- One of two side beams that carry a sliding carriage out from a swing shaft; 800 a year.
- Datum: inner end x = 0; y from the frame's middle; z from the guide rods' axis.
- Inner block and outer plate: tongues 50 mm high, side faces at y = 109, with M5 threads at x = 8, 50 and 645, z = ±19.5. The outer plate butts against the beam's end at x = 656.
- Parts sliding along the rod beside it reach out to y = 99, between z = -24 and 21.
- A stop's flat shoe, 38 mm high, runs along the beam at y = 108.6 and must be kept from rolling.
- Load: 310 N up or down, at most at x = 469, fixed at the inner end.
- Oil mist and plastic dust; screw heads should not stand out.

The section is the same from end to end and has to guide something along its length, so it is an extrusion, sawn to 656 mm and drilled.

Seen from the end it is a channel with a closed hollow behind it. The open side faces the rods. It takes the end tongues between its 2.8 mm flanges, leaves room for the sliding parts, and offers a flat web for the shoe to run against with 0.4 mm of play.

The 4 mm web carries the screws. Their heads go through 9.5 mm holes in the outer wall and bear on the web, hidden in the hollow.

At 56 mm high the beam is hardly stressed: 310 N x 419 mm is 130 N m at the outer pair of inner screws. With the holes taken off and the outer wall ignored, that gives about 30 MPa. 6063-T6 is ample and extrudes cleanly at these walls.

CAD program (build123d, mm):

```python
"""Beam. Here the inner end is at x = -76 and the outer end at x = -732; y and z are the brief's."""

from build123d import *

X, Y, Z = Vector(1, 0, 0), Vector(0, 1, 0), Vector(0, 0, 1)
CUT = Mode.SUBTRACT
CLEAR = {3: 3.4, 4: 4.5, 5: 5.5, 6: 6.6, 8: 9, 10: 11, 12: 13.5, 16: 17.5}
COUNTERBORE = {3: 6, 4: 8, 5: 9.5, 6: 11, 8: 14, 10: 17.5}
BEAM_X, BEAM_Y, BEAM_IN, BEAM_LIP, BEAM_H, BEAM_WALL = (-732, -76), 122, 109, 94, 56, 2.8
BEAM_FLAT, BEAM_LEAN, BEAM_WEB = 26, 4, 4
BEAM_SCREW_X, BEAM_SCREW_Z = (-721, -126, -84), (-19.5, 19.5)


def on(point, out=Z, x=None):
    """The place at a point whose z axis is `out`."""
    return Location(Plane(Vector(point), x_dir=x, z_dir=out))


def pegs(points, way, d, length, mode=Mode.ADD):
    with Locations(*[on(p, way) for p in points]):
        Cylinder(d / 2, length, align=(Align.CENTER, Align.CENTER, Align.MIN), mode=mode)


def drill(points, way, d, depth):
    pegs(points, way, d, depth, CUT)


def counterbore(points, way, d, sunk, depth):
    drill(points, way, CLEAR[d], depth)
    drill(points, way, COUNTERBORE[d], sunk)


def outline(corners):
    """A face from corners (u, v) or (u, v, radius)."""
    with BuildSketch() as sketch:
        Polygon(*[c[:2] for c in corners], align=None)
        for u, v, radius in [c for c in corners if len(c) == 3]:
            fillet(sketch.vertices().sort_by_distance((u, v, 0))[0], radius)
    return sketch.sketch


def prism(axis, corners, span, mode=Mode.ADD):
    """An outline in (y, z), (x, z) or (x, y), extruded along the remaining axis."""
    plane, way = {"x": (Plane.YZ, X), "y": (Plane.XZ, Y), "z": (Plane.XY, Z)}[axis]
    face = outline(corners) if isinstance(corners, list) else corners
    extrude(Pos(way * span[0]) * (plane * face), span[1] - span[0], dir=way, mode=mode)


def beam_face(y):
    """The outer face of a beam from bottom to top."""
    return [(y - BEAM_LEAN, -BEAM_H / 2, 2), (y, -BEAM_FLAT / 2), (y, BEAM_FLAT / 2), (y - BEAM_LEAN, BEAM_H / 2, 2)]


def beam_section():
    lip, high, hollow = BEAM_H / 2 - BEAM_WALL, BEAM_H / 2, BEAM_Y - 2.4
    with BuildSketch() as section:
        add(outline([(BEAM_LIP, -high, 0.8), *beam_face(BEAM_Y), (BEAM_LIP, high, 0.8), (BEAM_LIP, lip, 0.8), (BEAM_IN, lip), (BEAM_IN, -lip), (BEAM_LIP, -lip, 0.8)]))
        add(outline([(BEAM_IN + BEAM_WEB, -lip, 0.8), (hollow - 3.3, -lip, 0.8), (hollow, 0.3 - BEAM_FLAT / 2), (hollow, BEAM_FLAT / 2 - 0.3), (hollow - 3.3, lip, 0.8),
                     (BEAM_IN + BEAM_WEB, lip, 0.8)]), mode=CUT)
    return section.sketch


with BuildPart() as beam:
    prism("x", beam_section(), BEAM_X)
    counterbore([(x, BEAM_Y, z) for x in BEAM_SCREW_X for z in BEAM_SCREW_Z], -Y, 5, BEAM_Y - BEAM_IN - BEAM_WEB, BEAM_Y - BEAM_IN)

result = beam.part
```
